A toy robot sees a waving hand with one infrared receiver between two emitters on a circuit board. Light must not get from the emitters to the receiver inside the chest. Please design what separates them; it also has to keep three windows pressed forward.

The datum is the board's front face. Receiver and emitters sit in a row at 10 mm pitch. The receiver's soldered leads spread over a 9 mm circle and stand 0.8 mm high. The board has two 1.7 mm holes, one 5 mm left and 4.3 mm above the receiver's centre, the other 5 mm right and 4.3 mm below. It is 1.6 mm thick and is screwed down toward the windows, onto two bosses whose ends lie level with its front face, 14 mm left and right of the receiver's centre and 10.5 mm below it.

The windows' flanges have their backs 7.8 mm in front of the board and are 0.9 mm thick. The middle flange is 9.4 mm across, the outer ones 8.2 mm. They rest against a flat plate. Yearly need: 200,000.

Stray light is the problem, so the part is black ABS, moulded as three tubes on one 1.2 mm base plate. One piece leaves no gaps between the tubes and costs one mould.

The outer tubes end 0.1 mm behind their windows' flanges, 7.7 mm from the board. Their 5 mm bores leave a 1.6 mm land on each flange for pips to press on.

Light could still creep sideways through the middle window's edge. That tube therefore goes on round the flange, in a 9.55 mm pocket, and stops 0.02 mm short of the plate. It also shades the receiver from light that leaves the outer tubes through the 0.1 mm behind their flanges. Its 8 mm bore keeps the receiver's view wide, and leaves a 0.7 mm land on the flange.

Behind the middle bore a recess 9.2 mm across and 1 mm deep clears the soldered leads, so the base lies flat on the board. Two 1.6 mm pegs in the board's holes line the tubes up and keep the baffle from turning. The board's own screws supply the pressure, but they pull the board onto its bosses. Plain tubes that only just fill the 7.8 mm to the flanges would press nothing, and moulded 0.05 mm short they would leave the windows 0.05 mm loose. The three faces behind the flanges therefore stand back 0.1 mm, and each has three pointed pips, 0.2 mm high and 0.4 mm wide at the foot, which the screws crush by about 0.1 mm. A baffle 0.05 mm short still has them crushed by 0.05 mm.

Crushed by 0.1 mm, the nine pips end in flats 0.2 mm across, 0.28 mm² in all. At twice the 45 MPa at which ABS yields, they push back with about 25 N. The screws sit 10.5 mm lower, and the board can lever on the lower edges of its bosses, some 2 mm below the screws. Each screw then pulls 25 × 12.5 / 2 / 2 = 78 N, which a 2 mm tapping screw holds in ABS. The three bores widen toward the board for the core.

CAD program (CadQuery, mm):

```python
"""Sensor baffle. Three tubes that keep the emitters' light from the receiver, and press the windows home with pips that the board's screws crush.
The middle one goes on round its window's flange to the chest plate, and the outer ones shade theirs.
Drawn where it sits in the robot: the board's front face lies at y = -16.9, the receiver's centre at x = 0, z = 193.5, and the windows toward -y"""

import math
import cadquery as cq

DRAFT, BOSS_DRAFT = 1.5, 0.7
BOARD = 1.6
WINDOW_Z, WINDOW_PITCH, WINDOW_D, EMITTER_D = 193.5, 10, 8.2, 7
WINDOW_SEAT = -25.6
WINDOW_FLANGE = 0.9
WINDOW_RIM = 0.6
PIP, PIP_CRUSH = 0.2, 0.1  # the pips' height, which is also their radius at the foot, and how much of it is crushed
BUTTON_SEAT = -21.2
SWITCH_H = 4.3
SENSOR_BOARD_Y = BUTTON_SEAT + SWITCH_H + BOARD


def polar(at, r, degrees):
    return at[0] + r * math.cos(math.radians(degrees)), at[1] + r * math.sin(math.radians(degrees))


def peg(d, x, start, end, draft=BOSS_DRAFT):
    """A pin or hole along y at the windows' height, d across at its start and wider toward its end by the draft."""
    length = abs(end - start)
    wide = d / 2 + length * math.tan(math.radians(draft))
    return cq.Workplane(obj=cq.Solid.makeCone(d / 2, wide, length, cq.Vector(x, start, WINDOW_Z), cq.Vector(0, end - start, 0)))


WINDOWS = ((-WINDOW_PITCH, EMITTER_D), (0, WINDOW_D), (WINDOW_PITCH, EMITTER_D))
SENSOR_FACE = SENSOR_BOARD_Y - BOARD
BAFFLE_PEGS = ((-5, WINDOW_Z + 4.3), (5, WINDOW_Z - 4.3))


def receiver_room():
    """For the receiver's soldered leads."""
    return peg(WINDOW_D + 1, 0, SENSOR_FACE - 1, SENSOR_FACE + 1, 1)


top = WINDOW_SEAT + WINDOW_FLANGE + PIP - PIP_CRUSH  # the faces stand back from the flanges, as room for the crushed pips

length, width, thickness, corner = 30.6, 13, 1.2, 5
narrowing = 2 * thickness * math.tan(math.radians(DRAFT))
back = cq.Sketch().rect(length, width).vertices().fillet(corner)
front = cq.Sketch().rect(length - narrowing, width - narrowing).vertices().fillet(corner)
baffle = (
    cq.Workplane("XZ", origin=(0, SENSOR_FACE, WINDOW_Z))
    .placeSketch(back, front.moved(cq.Location((0, 0, thickness))))
    .loft(ruled=True)
)

for x, d in WINDOWS:
    if x:
        baffle = baffle.union(peg(d + 2.2, x, top, SENSOR_FACE - 1, 1))
baffle = baffle.union(peg(WINDOW_D + 2 * WINDOW_RIM + 2, 0, WINDOW_SEAT + 0.02, SENSOR_FACE - 1))

board_pegs = (
    cq.Workplane("XZ", origin=(0, SENSOR_FACE - 0.5, 0))
    .pushPoints(BAFFLE_PEGS)
    .circle(1.6 / 2)
    .extrude(-(BOARD + 0.5))
    .edges(">Y")
    .chamfer(0.25)
)
baffle = baffle.union(board_pegs)

for x, d in WINDOWS:
    baffle = baffle.cut(peg(d - (2 if x else 0.2), x, top, SENSOR_FACE, 1))
baffle = baffle.cut(peg(WINDOW_D + 2 * WINDOW_RIM + 0.15, 0, top, WINDOW_SEAT - 1, 1))
baffle = baffle.cut(receiver_room())

# pips, in the middle of each flange's land
pip = (
    cq.Workplane("XY")
    .polyline([(0, top - PIP), (PIP, top), (PIP, top + 0.3), (0, top + 0.3)])
    .close()
    .revolve(360, (0, 0, 0), (0, 1, 0))
)
for x, d in WINDOWS:
    for k in range(3):
        px, pz = polar((x, WINDOW_Z), (d + WINDOW_RIM - (1 if x else 0.1)) / 2, 90 + 120 * k)
        baffle = baffle.union(pip.translate((px, 0, pz)))

result = baffle
```
